This block holds the free end of the lift screw on a sewer crawler and stops the screw's nut at the bottom of its travel. Its stop face and the lid beneath it are the datum: the screw's 8 mm journal runs 39 mm above the lid in a flanged plain bush, 10 mm outside and 10 long, and ends in a hexagon for a spanner, 6 across and 4 long. One M4 screw comes up through the lid 7 mm ahead of the stop face, and the block's foot closes an O-ring round it, in a groove in the lid 11.5 mm across, that keeps water out of the hull; a guard with 3.4 mm holes at ±7 mm, also 7 ahead, lies 59 above the lid. The folded camera carrier stands 23.6 ahead. Should a limit switch fail, the nut pushes with 800 N, and a lowering rope pulls up on the guard with 225 N here. It works wet and gritty, and 200 are made a year.

Everything asked of the block fits a plain bar, 24 × 14 × 59 mm, milled from 6061 and anodised against sewage.

Its 14 mm length, the bush's 1 mm flange and the hexagon end about 19 mm ahead of the stop face, which leaves over 4 mm to the folded carrier. The bush sits in a 10 mm bore with a lead-in.

The nut's 800 N act 39 mm up, and one foot screw alone would let the block tip. The guard holds the top: 800 × 39 / 59 = 530 N go into two M3 screws, about 53 MPa of shear in each, and 270 N stay at the foot. The rope's 225 N put 26 MPa into the foot's M4. All three threads run along the block from its two ends and stop well short of the bore. So no water gets from the bore to the foot screw and into the hull, and the flat foot reaches 1.25 mm beyond the O-ring's groove ahead and behind.

The part in build123d (millimetres):

```python
"""End block."""

import math
from functools import cache
from build123d import *

PITCH = {2: 0.4, 2.5: 0.45, 3: 0.5, 4: 0.7, 5: 0.8, 6: 1, 8: 1.25, 10: 1}  # ISO metric coarse; M10 is fine
TAP_DRILL = {2: 1.6, 2.5: 2.05, 3: 2.5, 4: 3.3, 5: 4.2, 6: 5, 8: 6.8, 10: 9}
DRILL_POINT = 140
LEAD = 0.3  # lead-in of bores and shaft ends
AXLE_Z = 222
BODY_TOP = 46
LID_T = 9
LID_Z = AXLE_Z + BODY_TOP + LID_T
LOWER_PIVOT = (-84, 287)
FOLDED = 3
CRANK_R = 36
CRANK_ANGLE = 42
PUSH_L = 96
TOWER_H = 59
SCREW_Z = 316
SCREW_JOURNAL = 8
YOKE_L = 18
END_W, END_L, GUARD_SCREWS, GUARD_REAR_Y = 24, 14, 7, -14
GUARD_THREAD = 5
X, Y, Z = Vector(1, 0, 0), Vector(0, 1, 0), Vector(0, 0, 1)
ON_BASE = (Align.CENTER, Align.CENTER, Align.MIN)


def polar(radius, angle, centre=(0, 0)):
    return centre[0] + radius * math.cos(math.radians(angle)), centre[1] + radius * math.sin(math.radians(angle))


def yoke_y(lift):
    """Where the yoke stands when the links have risen by that angle."""
    y, z = polar(CRANK_R, FOLDED + CRANK_ANGLE + lift, LOWER_PIVOT)
    return y + math.sqrt(PUSH_L**2 - (SCREW_Z - z) ** 2)


END_Y = yoke_y(0) + YOKE_L / 2


def front_face(y):
    """Looks forward; its own y runs down."""
    return Plane((0, y, 0), x_dir=X, z_dir=Y)


def top_face(z):
    return Plane.XY.offset(z)


def under_face(z):
    """Looks down; its own y runs back."""
    return Plane((0, 0, z), x_dir=X, z_dir=-Z)


def on(plane, points=((0, 0),)):
    """Places on a face, by the piece's two other coordinates, each looking out of the face."""
    flip = 1 if plane.y_dir.dot(Vector(1, 1, 1)) > 0 else -1
    return [plane.location * Pos(u, flip * v) for u, v in points]


def half_section(*points):
    """A face in the XZ plane through (radius, z) corners; a third number chamfers the corner, or rounds it if negative."""
    path, edges = [Vector(p[0], 0, p[1]) for p in points], []
    ends = []
    for k, (here, point) in enumerate(zip(path, points)):
        size = point[2] if len(point) > 2 else 0
        back, ahead = (path[k - 1] - here).normalized(), (path[(k + 1) % len(path)] - here).normalized()
        half = math.radians(back.get_angle(ahead)) / 2
        leg = size if size >= 0 else -size / math.tan(half)
        ends.append((here + back * leg, here + ahead * leg))
        if size > 0:
            edges.append(Edge.make_line(*ends[-1]))
        elif size < 0:
            crown = here + (back + ahead).normalized() * (-size / math.sin(half) + size)
            edges.append(Edge.make_three_point_arc(ends[-1][0], crown, ends[-1][1]))
    edges += [Edge.make_line(ends[k - 1][1], ends[k][0]) for k in range(len(ends))]
    return Face(Wire.combine(edges)[0])


def hole(places, *steps):
    """Cuts a round hole at each place, through (diameter, depth) corners from its mouth down."""
    outline = [(0, 0), *((d / 2, -depth) for d, depth in steps)]
    tool = Solid.revolve(half_section(*outline, *([(0, outline[-1][1])] if outline[-1][0] else [])), 360, Axis.Z)
    add([at * tool for at in places], mode=Mode.SUBTRACT)


def drill_tip(d):
    return d / 2 / math.tan(math.radians(DRILL_POINT / 2))


def seat(places, d, depth, *deeper):
    """A bore with a lead-in, and further (diameter, depth) steps below it."""
    steps = [(d + 2 * LEAD, 0), (d, LEAD), (d, depth)]
    for diameter, down in deeper:
        steps += [(diameter, steps[-1][1]), (diameter, down)]
    hole(places, *steps)


def tapped(places, m, reach, through=None):
    """A thread for a screw that enters by reach; its core hole is blind, or as deep as the wall that it goes through."""
    depth, core = reach + 2 * PITCH[m], TAP_DRILL[m]
    end = [(core, through)] if through else [(core, depth + 2 * PITCH[m]), (0, depth + 2 * PITCH[m] + drill_tip(core))]
    hole(places, (m, 0), (m, depth), (core, depth), *end)


END_SCREW_AT = (0, END_Y + END_L / 2)
SCREW_H = SCREW_Z - LID_Z  # the screw's axis above the lid
GUARD_HOLES = [(k * GUARD_SCREWS, y) for y in (GUARD_REAR_Y, END_SCREW_AT[1]) for k in (-1, 1)]


@cache
def make_end_block():
    """The origin is the middle of its foot, on the lid; y runs ahead, and the stop face lies at y = -7."""
    with BuildPart() as block:
        Box(END_W, END_L, TOWER_H, align=ON_BASE)
        seat(on(front_face(END_L / 2), [(0, SCREW_H)]), SCREW_JOURNAL + 2, END_L)
        tapped(on(under_face(0)), 4, 7)
        tapped(on(top_face(TOWER_H), [(x, 0) for x, _ in GUARD_HOLES[2:]]), 3, GUARD_THREAD)
    return block.part


result = make_end_block()
```
